Inside a post's T-slot, this piece receives the four M6 screws that clamp a sliding arm at the chosen height. The slot's mouth is 8 mm wide through a 9 mm lip; behind it the slot is 14.5 wide and 7 deep. Measured from the post's face, the screws reach 15 mm in and the arm's tongue fills the first 2 mm. The screws stand in line along the slot at 18 mm pitch, each tightened to about 4 kN. At the highest setting the middle of the pattern is 36 mm from the slot's open end, and the piece must still lie wholly inside. It has to slide freely when the screws are slackened. The lip is aluminium. The yearly need is 200, for dry indoor use.

Four loose T-nuts would fit, but each could tilt and jam when slackened. One bar with four threads stays straight in the slot, so the arm slides as soon as the screws are eased.

I mill it from C45, since the threads are tightened each time the height changes, and zinc plate it thinly. The foot is 13 × 6 mm, with 1.5 mm of side room and 1 mm of depth to spare. A 7.6 mm wide neck rises 4 mm into the mouth and stops 3 mm short of the arm's tongue, so the clamping force always lands on the lip. Foot and neck together give 10 mm of thread, which the screws just fill.

The length is 66 mm, leaving 3 mm inside the post at the top setting. The shoulders bear on about 5 × 66 = 330 mm² of aluminium, so 16 kN makes about 50 N/mm².

CAD program (CadQuery, mm):

```python
"""Nut bar. One nut for the arm's four screws, which can't cock in the slot when they are slack. Its shoulders lie on z = 0"""

import cadquery as cq

BAR_L, BAR_R, BAR_FOOT, BAR_NECK = 66, 2, (13, 6), (7.6, 4)  # nut bar: widths and heights of a DIN 508 nut
CLAMP_PITCH = 18
CLAMP_COUNT = 4
CLAMP_SCREWS = [(k - (CLAMP_COUNT - 1) / 2) * CLAMP_PITCH for k in range(CLAMP_COUNT)]


def bar_outline(width):
    return cq.Sketch().rect(BAR_L, width).vertices().fillet(BAR_R)


foot = cq.Workplane("XY").placeSketch(bar_outline(BAR_FOOT[0])).extrude(-BAR_FOOT[1])
neck = cq.Workplane("XY").placeSketch(bar_outline(BAR_NECK[0])).extrude(BAR_NECK[1])

result = (
    foot.union(neck)
    .faces(">Z")
    .workplane(origin=(0, 0, 0))
    .pushPoints([(x, 0) for x in CLAMP_SCREWS])
    .hole(6)
)
```
